Six leads leave a motor's aluminium housing through a round port and go up into a swivelling connector. Something has to keep them apart and off the port's machined edge.

The port is 20 mm in diameter and opens in a flat pad; the connector's base is screwed down over it, so nothing may stand above the pad. The port runs about 17 mm through the wall to a second machined edge inside, which the earth lead touches as it comes in at a slant. Four leads are 3.2 mm over their insulation (three phases and earth) and two are 1.5 mm (brake). The connector is turned by up to 180° at installation. The leads twist with it and need to slip a little lengthwise as they do. Water is kept out by the connector's own seal. The housing reaches about 120 °C. Quantity: 3,000 a year.

Since another seal keeps the water out, this only has to be a soft spacer. A flat disc is enough, cut from 3 mm silicone sheet by one stroke of a steel-rule die; a rubber mould would add cost and nothing else. Silicone takes the 120 °C and is soft on the insulation.

The disc is 20.8 mm across, so the 20 mm port squeezes it by 0.8 mm and holds it flush with the pad, without glue or a lip. Its six holes are 4 and 2 mm, wider than the leads, because squeezing the disc by 4% closes an empty hole by about four times as much. Holes of the leads' own 3.2 and 1.5 mm would close to 2.7 and 1.3 mm and grip them; these close to about 3.4 and 1.7 mm, which guides the leads and still lets them slip.

I spread the holes round the disc: the three phases on one side, earth opposite, and the brake pair between them. At least 2.0 mm of rubber is left between any two holes, and about 2.4 mm from the earth hole to the rim, so no lead can reach the port's outer edge. But the disc fills only the top 3 mm of the port and leaves the inner edge bare, so I ask the housing's designer to round that edge to a 1 mm radius before the leads go in.

The part in CadQuery (millimetres):

```python
"""Lead grommet. Keeps the six leads apart and off the outer edge of the housing's port; they must slide a little in it as the swivel twists them.

Z = 0 is its underside, 3 mm below the pad; X runs along the motor's axis.
"""

import cadquery as cq

port_d = 20
power_lane_d, brake_lane_d, grommet_thickness, grommet_grip = 4, 2, 3, 0.8  # the grip closes the lanes to about 3.4 and 1.7, round leads of 3.2 and 1.5
power_lanes = [(5.5, 1.5), (0, 4), (-5.5, 1.5), (0, -6)]  # U, V, W, earth: across and along, in the port
brake_lanes = [(5, -3.5), (-5, -3.5)]

grommet = (
    cq.Workplane("XY")
    .circle((port_d + grommet_grip) / 2)
    .pushPoints([(along, across) for across, along in power_lanes])
    .circle(power_lane_d / 2)
    .pushPoints([(along, across) for across, along in brake_lanes])
    .circle(brake_lane_d / 2)
    .extrude(grommet_thickness)
)

result = grommet
```
